The turntable of a motorised phone stand carries a tilting arm. Heights are from the top of its bearing, 15 mm bore and 5 mm wide.

Below: a drive collar clamps the inner ring from underneath, with two 2.2 × 6.5 screws 9.8 mm apart, side to side, through its 2 mm flange. Its key, 5.36 × 11.36 mm at its root with R1.8 corners, long side front to back, rises 4.5 mm from the ring's underside and narrows by 1 degree a side.

Around: deck at +0.5; a safety rib to +2.0, at 18 to 19.2 mm radius, just missed; a felt pad to +2.8, squeezed by 0.5; a surround of 43.6 mm bore. Keep dust out.

Above: an M4 hinge at +14.7. Two 13 mm washers seat 6.6 mm either side of centre, with locating rings 7.4 to 10.3 mm across and 3 mm long. The arm's stop faces, 7.5 mm off the hinge and 38 degrees from vertical, must land at 37 degrees. Its cheeks, 20.4 mm apart and 10 mm in radius about the hinge, must clear lug and disc.

Loads: 0.25 N m of tilt, 240 N of squeeze. 100,000 a year.

ABS, injection moulded, joins hub, disc and hinge lug in one piece. Two side slides form the hinge.

The hub is 15.09 mm at its top for a light grip in the bearing, and tapers 0.5 degrees. It ends 0.2 mm short of the ring's underside, so the collar's screws clamp the ring against a 17.6 mm shoulder. The key's socket runs deeper than the key, which cores the hub.

The disc is 42.8 mm across. Its underside at +2.3 misses the rib by 0.3 mm and squeezes the felt by 0.5. A skirt down to +1.2 makes dust turn a corner.

The lug is rounded at 7.5 mm about the hinge. Its flanks lean 1 degree, so the arm's faces land on them after 37. It is 14 mm wide and flares at its foot, where the bending is greatest. A ring-shaped groove on each side takes the washer's locating ring and leaves a 2 mm web between.

The model, in build123d:

```python
"""Turntable. Origin on the pan axis, at the table under the stand, z up; the bearing's top is at z = 65.3."""

import math
from build123d import *

DRAFT, RIB_DRAFT, SEAT_DRAFT = 1, 0.6, 0.5
LEAD_IN = 0.4
SEAT_GRIP = 0.09
SMALL_PILOT = 1.75
M4_CLEAR = 4.2
RUB_RIB_Z = 67.3
RUB_GAP = 0.3
BEARING_BORE = 15
BEARING_W = 5
BEARING_Z = 60.3
INNER_SHOULDER_D = 17.6
NIP = 0.2  # the hub stands this much short, so that the collar's screws clamp the inner ring
COLLAR_SCREW_X = 4.9
DOG_W = 5.4
DOG_L = 11.4
DOG_CORNER = 1.8
DISC_R, CROWN_Z, CROWN_RISE = 21.4, 69.3, 0.4
SKIRT_Z, SKIRT_T, DOG_SOCKET_Z = 66.5, 1.6, 73
HINGE_Z = 80
LUG_R, LUG_X, LUG_FOOT_X, LUG_FLARE_Z = 7.5, 7, 9.9, 77
WASHER_D, WASHER_X, SEAT_PLAY, LUG_CORE_D, LUG_WEB, SPIGOT_L = 13, 6.6, 0.1, (6.8, 10.4), 2, 3
BEARING_TOP = BEARING_Z + BEARING_W
COLLAR_SCREWS = [(side * COLLAR_SCREW_X, 0) for side in (-1, 1)]


def polar(r, angle):
    return r * math.cos(math.radians(angle)), r * math.sin(math.radians(angle))


def lean(height, angle=DRAFT):
    """How far a drafted wall of that height leans."""
    return height * math.tan(math.radians(angle))


def section(points, plane=Plane.XZ):
    """A closed outline on a plane."""
    with BuildSketch(plane) as sketch:
        with BuildLine():
            Polyline(*points, close=True)
        make_face()
    return sketch.sketch


def pilot_hole(d, depth):
    """The cored hole for a thread-forming screw, along +z from its mouth, with a lead-in and draft."""
    mouth = d / 2 + 0.03
    with BuildPart(mode=Mode.PRIVATE) as hole:
        revolve(section([(0, 0), (mouth + 0.3, 0), (mouth, 0.3), (mouth - lean(depth, RIB_DRAFT), depth), (0, depth)]), Axis.Z)
    return hole.part


hub, hub_end, under = (BEARING_BORE + SEAT_GRIP) / 2, BEARING_Z + NIP, RUB_RIB_Z + RUB_GAP
with BuildPart() as table:
    # A low crown with a dust skirt, and the hub (6802)
    with BuildSketch(Plane.XZ):
        with BuildLine():
            crown = TangentArc((0, CROWN_Z + CROWN_RISE), (DISC_R - 0.1, CROWN_Z), tangent=(1, 0))
            Polyline(crown @ 1, (DISC_R, SKIRT_Z), (DISC_R - SKIRT_T, SKIRT_Z), (DISC_R - SKIRT_T - 0.3, under), (INNER_SHOULDER_D / 2 + 0.1, under),
                     (INNER_SHOULDER_D / 2, BEARING_TOP), (hub, BEARING_TOP), (hub - lean(BEARING_W - NIP - LEAD_IN, SEAT_DRAFT), hub_end + LEAD_IN),
                     (hub - LEAD_IN, hub_end), (0, hub_end), crown @ 0)
        make_face()
    revolve(axis=Axis.Z)

    # Lug, flared at its foot; its flanks are the tilt stops
    with BuildPart():
        with BuildSketch(Plane.YZ):
            with BuildLine():
                y, z = polar(LUG_R, DRAFT)
                foot = y + lean(HINGE_Z + z - CROWN_Z)
                ThreePointArc((y, HINGE_Z + z), (0, HINGE_Z + LUG_R), (-y, HINGE_Z + z))
                Polyline((-y, HINGE_Z + z), (-foot, CROWN_Z), (foot, CROWN_Z), (y, HINGE_Z + z))
            make_face()
        extrude(amount=LUG_FOOT_X + 1, both=True)
        with BuildSketch(Plane.XZ):
            with BuildLine():
                top = HINGE_Z + LUG_R + 1
                side = Line((LUG_X - lean(top - LUG_FLARE_Z), top), (LUG_X, LUG_FLARE_Z))
                TangentArc(side @ 1, (LUG_FOOT_X, CROWN_Z), tangent=side % 1)
                mirror(about=Plane.YZ)
                Line((-LUG_FOOT_X, CROWN_Z), (LUG_FOOT_X, CROWN_Z))
                Line(side @ 0, (-(side @ 0).X, top))
            make_face()
        extrude(amount=LUG_R + 1, both=True, mode=Mode.INTERSECT)

    # Washer seats, coring and the hinge bore
    core_in, core_out, taper = LUG_CORE_D[0] / 2, LUG_CORE_D[1] / 2, lean(WASHER_X)
    for side in (-1, 1):
        cut = [(0, 0), (0, M4_CLEAR / 2), (WASHER_X, M4_CLEAR / 2), (WASHER_X, core_in), (LUG_WEB / 2, core_in + taper), (LUG_WEB / 2, core_out - taper),
               (WASHER_X - SPIGOT_L, core_out), (WASHER_X, core_out), (WASHER_X, WASHER_D / 2 + SEAT_PLAY), (LUG_FOOT_X, WASHER_D / 2 + SEAT_PLAY), (LUG_FOOT_X, 0)]
        revolve(section([(side * x, HINGE_Z + r) for x, r in cut]), Axis((0, 0, HINGE_Z), (1, 0, 0)), mode=Mode.SUBTRACT)

    # Socket for the collar's dog, and the collar's screws
    depth = DOG_SOCKET_Z - BEARING_Z
    with BuildPart(mode=Mode.SUBTRACT) as socket:
        with BuildSketch(Plane.XY.offset(BEARING_Z)):
            RectangleRounded(DOG_W, DOG_L, DOG_CORNER)
        extrude(amount=depth)
        draft(socket.faces().sort_by(Axis.Z)[1:-1], Plane.XY.offset(BEARING_Z), DRAFT)
    with Locations(Plane.XY.offset(hub_end)), Locations(*COLLAR_SCREWS):
        add(pilot_hole(SMALL_PILOT, depth - 2), mode=Mode.SUBTRACT)

result = table.part
```
